- The fastest wheel in a servo's gear train: about 5,700 rpm, reversing with every correction, so its inertia counts.
- Datum: the floor under it, z 0, and its own axis; mm.
- Driven by a brass pinion 9.0 away: 10 teeth, module 0.3, 20°, shifted outward by 0.4 modules, reaching up to z 1.5. Ratio 5 to 1.
- Fixed for good on a hardened steel pinion, whose toothed spigot is 3.50 across and spans z 0.25 to 1.2.
- The next wheel overlaps it in plan, from z 1.6 up. A hub of Ø6.7 turns 11.25 away. The gears float 0.15 along their pins.
- 0.06 N m at stall. Greased. 30,000 a year.

Low inertia points to aluminium, at about a third of steel's density. The load allows it: 0.06 / 0.0075 = 8 N at the teeth, which bends them at about 130 MPa, and 7075-T6 bears several times that.

With 50 teeth shifted inward to suit the pinion, the wheel is 15.36 across and passes the neighbouring hub by 0.2. It is a plain disc 0.9 thick. Set on its spigot from z 0.3 to 1.2, it has 0.3 below and 0.4 above, so the 0.15 of float never brings it against the floor or the next wheel.

The bore is 3.47, for a press of 0.03 on the spigot, whose hard tooth crests bite into the softer aluminium. Blanks are turned and reamed, then hobbed. The edges are broken by only 0.1, since there is little face width to give away.

The model, in CadQuery:

```python
"""First wheel. Here z = 0 is its underside, which lies 0.3 above the floor."""

import cadquery as cq
from math import acos, cos, pi, radians, sin, tan

FINE_BREAK = 0.1
PRESSURE_ANGLE, BACKLASH = 20, 0.02  # off the tooth thickness of each hobbed gear
WHEEL_1 = (0.3, 50, -0.4, 1.0)  # module, count, shift, addendum


def tip_d(teeth):
    module, count, shift, addendum = teeth
    return module * (count + 2 * (addendum + shift))


SPIGOT_PRESS = 0.03
WHEEL_1_T, WHEEL_1_BORE = 0.9, 3.5 - SPIGOT_PRESS


def polar(radius, angle):
    return radius * cos(angle), radius * sin(angle)


def tooth_gaps(teeth, height, backlash=BACKLASH):
    """What the hob takes from a blank: involute flanks and round roots, with a tooth on +x."""
    module, count, shift, _ = teeth
    alpha, pitch_r = radians(PRESSURE_ANGLE), module * count / 2
    base_r, root_r = pitch_r * cos(alpha), pitch_r + module * (shift - 1.25)
    thickness = module * (pi / 2 + 2 * shift * tan(alpha)) - backlash

    def half_gap(radius):
        roll = acos(min(base_r / radius, 1))
        return pi / count - thickness / (2 * pitch_r) - (tan(alpha) - alpha) + (tan(roll) - roll)

    radii = [root_r + module * rise for rise in (0.25, 0.7, 1.2, 1.8, 2.3)]
    left, right = ([polar(r, side * half_gap(r)) for r in radii] for side in (1, -1))
    gap = (
        cq.Workplane("XY")
        .moveTo(*left[0])
        .spline(left[1:], includeCurrent=True)
        .lineTo(radii[-1] + module, 0)
        .lineTo(*right[-1])
        .spline(right[-2::-1], includeCurrent=True)
        .threePointArc((root_r, 0), left[0])
        .close()
        .extrude(height)
        .val()
    )
    return (
        cq.Workplane("XY")
        .polarArray(0, 180 / count, 360, count)
        .eachpoint(lambda loc: gap.moved(loc))
    )


def ring_profile(bore, outer, length, edge):
    """(radius, height) corners of a plain blank with broken edges."""
    inner, radius = bore / 2, outer / 2
    return [(inner + edge, 0), (radius - edge, 0), (radius, edge), (radius, length - edge), (radius - edge, length),
            (inner + edge, length), (inner, length - edge), (inner, edge)]


profile = ring_profile(WHEEL_1_BORE, tip_d(WHEEL_1), WHEEL_1_T, FINE_BREAK)

result = (
    cq.Workplane("XZ")
    .polyline(profile)
    .close()
    .revolve(360, (0, 0, 0), (0, 1, 0))
    .cut(tooth_gaps(WHEEL_1, WHEEL_1_T))
)
```
